- Job: close the top of a furnace drum round its ceramic mouth, and hold down the felt gasket there.
- Datum: the drum's upper rim, on its axis. The drum is 184 mm outside with a 1 mm steel wall.
- Drum holes: four of 2.7 mm, 4 mm below the rim, at 45° to the front and then every 90°.
- Ceramic flange: a ledge 130 mm across lies 6.3 mm below the rim. From it a step 110 mm across rises to 5 mm above the rim. Metal must not press on the ceramic.
- Gasket: soft ceramic felt, 181.4 mm outside, 111 mm inside and 10 mm thick. It seals when squeezed by about a quarter.
- Room: the lid's rim closes 6 mm above the drum's rim. At the rear, a hinge bracket's web ends 10 mm below it; its ears stand 94 mm behind the axis.
- A red-hot crucible is lifted through the opening several times a day. Lid and crucible do not rest on this part.
- It comes off with hand tools when the coil is replaced. 3,000 a year.

The ring faces a red-hot crucible at close range, so it is stainless steel 304, polished and without paint that could burn. It is a shallow cup of 0.8 mm sheet, blanked and drawn. The side holes are pierced afterwards, so drawing cannot distort them.

- The skirt is 184.6 mm inside, which gives 0.3 mm of play round the drum.
- The ring's underside stands 1.2 mm above the drum's rim. With the ledge 6.3 mm below that rim, the felt is squeezed to 7.5 mm, a quarter less than its 10 mm.
- The opening is 112 mm across. It leaves 1 mm round the ceramic step, so steel and ceramic do not touch.
- Four 3.8 mm holes, 6 mm below the top, take 3.5 mm tapping screws into the drum, which a screwdriver removes.
- The skirt makes the ring 10 mm high and ends 2 mm above the hinge bracket's web.
- The inside corner radius is 1.6 mm, twice the sheet, which the draw forms without a second strike.

The part in FreeCAD (millimetres):

```python
"""Top ring, its top face on z = 0, which is 2 mm above the drum's rim."""

import FreeCAD as App
import Part
from FreeCAD import Vector

FIT = 0.3
DRUM_D = 184
RING_T, RING_H, RING_R = 0.8, 10, 1.6
RING_D, RING_HOLE = DRUM_D + 2 * (FIT + RING_T), 112
RING_SCREW_DOWN = 6
RING_SCREWS = [45 + 90 * i for i in range(4)]
RING_CLEAR = 3.8


def radial(angle, r, z):
    """A place on a round wall, its z pointing outward."""
    turn = App.Placement(Vector(), App.Rotation(Vector(0, 0, 1), angle))
    return turn * App.Placement(Vector(r, 0, z), App.Rotation(Vector(0, 1, 0), 90))


def rounded(d, h, r):
    """A cylinder below z = 0, its top edge rounded."""
    body = Part.makeCylinder(d / 2, h, Vector(0, 0, -h))
    top = [e for e in body.Edges if abs(e.CenterOfMass.z) < 1e-6]
    return body.makeFillet(r, top)


def cup(d, h, t, r):
    """A drawn cup, mouth down, with its outer face on z = 0."""
    inside = rounded(d - 2 * t, h - t, r).translated(Vector(0, 0, -t))
    return rounded(d, h, r + t).cut(inside)


ring = cup(RING_D, RING_H, RING_T, RING_R)
ring = ring.cut(Part.makeCylinder(RING_HOLE / 2, 3 * RING_H, Vector(0, 0, -2 * RING_H)))
screw_hole = Part.makeCylinder(RING_CLEAR / 2, 4 * RING_T, Vector(0, 0, -2 * RING_T))
for a in RING_SCREWS:
    place = radial(a, RING_D / 2, -RING_SCREW_DOWN)
    ring = ring.cut(screw_hole.transformed(place.toMatrix()))

result = ring
Part.show(result)
```
